- Keeps the inner rings of two 6205 bearings apart on a turning 25 mm shaft, in a drive for an underwater robot.
- The rings' facing sides are 10 mm apart; each ring is about 33 mm across its shoulder.
- A fixed spacer with a 45 mm bore surrounds it, between the outer rings.
- Side load from the track when the robot turns: up to about 1.2 kN along the shaft.
- Speed 75 r/min; dry, behind two seals.
- 60 a year.

The load is small: 1.2 kN on a ring 32 mm outside and 25.2 mm inside is 1,200 / 305 mm² = 4 MPa. Aluminium 6061-T6 is ample, and behind the seals it stays dry.

The 32 mm outside diameter keeps within the bearing's inner ring, so the spacer can't touch a ball cage, and leaves 6.5 mm to the fixed spacer around it. The bore is 0.2 mm over the shaft: the ring faces locate it, so it needn't fit closely. Small chamfers at both ends of the bore help it on to the shaft.

It is turned from tube and faced to 10 mm. The two faces are what matter, since they set the distance between the bearings.

CAD program (CadQuery, mm):

```python
"""Inner spacer."""

import cadquery as cq

B6205 = (25, 52, 15)
OUTPUT_BEARINGS = (281, 306)

BEARING_GAP = OUTPUT_BEARINGS[1] - OUTPUT_BEARINGS[0] - B6205[2]

spacer = (
    cq.Workplane("XY")
    .circle(16)
    .circle(B6205[0] / 2 + 0.1)
    .extrude(BEARING_GAP)
    .edges(cq.selectors.RadiusNthSelector(0))
    .chamfer(0.4)
)

result = spacer
```
